Four of these hold two discs apart in the electronics tray of an underwater vehicle; that makes 800 a year. The discs' facing sides are 271 mm apart. The four stand at radius 44.5 mm round the tray's axis, at 60, 120, 240 and 300 degrees.

An M3 screw enters each end: 5 mm deep at the front and 4.5 mm at the rear. On the bench the tray is held by its front end alone, with about 0.6 kg spread along it. Camera leads are tied to one of the four. The place is dry, and every gram counts in a vehicle that has to float.

This is a plain spacer with a thread at each end. Light, straight drawn bar in 6061-T6 suits it: the lathe only faces and taps the ends, and the drawn surface stays as it is.

The length is 271 mm, so the faced ends set the discs' distance. The diameter is 6 mm, which leaves 1.5 mm of metal round an M3 thread.

Held at the front, the tray weighs 6 N with its centre 135 mm out. Shared by four rods, that is about 200 N mm each. Over 20 mm³ at the tapped end it gives 10 MPa, and the far end sags less than 1 mm.

The threads are 8 mm deep, more than either screw needs, so a screw never bottoms before it clamps. Both ends are alike, and the rod can go in either way round.

CAD program (CadQuery, mm):

```python
"""Tie rod."""

import cadquery as cq

HULL_HALF = 162
FLANGE_SPIGOT = 22
BOW_PLATE = 4
BOW_DISC_Y = HULL_HALF - FLANGE_SPIGOT - BOW_PLATE
STERN_DISC_Y = 135
TIE_ROD_D, TIE_ROD_LENGTH, TIE_ROD_TAP = 6, BOW_DISC_Y + STERN_DISC_Y, 8

rod = cq.Workplane("XY").circle(TIE_ROD_D / 2).extrude(TIE_ROD_LENGTH)
for end in ("<Z", ">Z"):
    rod = rod.faces(end).workplane(origin=(0, 0, 0)).hole(2 * 1.5, TIE_ROD_TAP)
    rod = rod.faces(end).workplane(origin=(0, 0, 0)).hole(2 * 1.25, TIE_ROD_TAP + 1.5)

result = rod
```
